- Holds the middle of a drone's propeller guard above the strut that carries it.
- Datum: the strut's round seat, 8.6 mm across, facing up, with a 1.8 mm hole in its centre.
- The guard's underside is 10 mm above the seat. It has a pad 5.8 by 3.4 mm there, with its long side along the rail.
- A 1.6 mm screw comes up through the strut and threads into the guard. It must pass through the post.
- Load: the screw's clamping force, and sideways knocks. The whole drone, 550 g at 1 m/s, brings 0.28 J into the guard, and the post takes its share.
- Outdoors, wet at times.
- Two in each drone, 120,000 a year.

The long screw holds strut, post and guard together, so the post needs no thread. It works in compression and has to resist being tipped over. That asks for a wide foot: 8.6 mm, the whole seat, tapering at 9 degrees to 7 mm at half height. Above that it becomes a 5.8 by 3.4 mm head, which matches the guard's pad.

PA6 without glass is tough under knocks. It is injection moulded with a straight pull, and the taper is the draft.

A solid foot would be thick and sink as it cools. It is cored from below, 3.6 mm deep, which leaves a rim about 1.7 mm wide on the seat. A slot 2.6 mm wide and 2 mm deep across the head leaves two 1.6 mm lands under the guard. A 1.8 mm hole clears the screw.

The model, in CadQuery:

```python
"""Guard post."""

import math
import cadquery as cq

POST_Z = 71
POST_TOP = 81
POST_HEAD = (5.8, 3.4)
SMALL_CLEAR = 1.8


def tan(degrees):
    return math.tan(math.radians(degrees))


high = POST_TOP - POST_Z

# round foot with its tapered socket
foot = (
    cq.Workplane("XZ")
    .polyline([
        (2 + 3.6 * tan(9), 0),
        (3.5 + 5 * tan(9), 0),
        (3.5, 5),
        (0, 5),
        (0, 3.6),
        (2, 3.6),
    ])
    .close()
    .revolve(360, (0, 0, 0), (0, 1, 0))
)

# drafted head, POST_HEAD across at its top
growth = 2 * (high - 5) * tan(1)
head = (
    cq.Workplane("XY", origin=(0, 0, 5))
    .rect(POST_HEAD[0] + growth, POST_HEAD[1] + growth)
    .extrude(high - 5, taper=1)
)

# slot across the head, wider toward the top
slot_top = 1.3 + 2 * tan(1)
slot = (
    cq.Workplane("XZ")
    .polyline([(-1.3, high - 2), (1.3, high - 2), (slot_top, high), (-slot_top, high)])
    .close()
    .extrude(3, both=True)
)

bore = cq.Workplane("XY").circle(SMALL_CLEAR / 2).extrude(high)

result = foot.union(head).cut(slot).cut(bore)
```
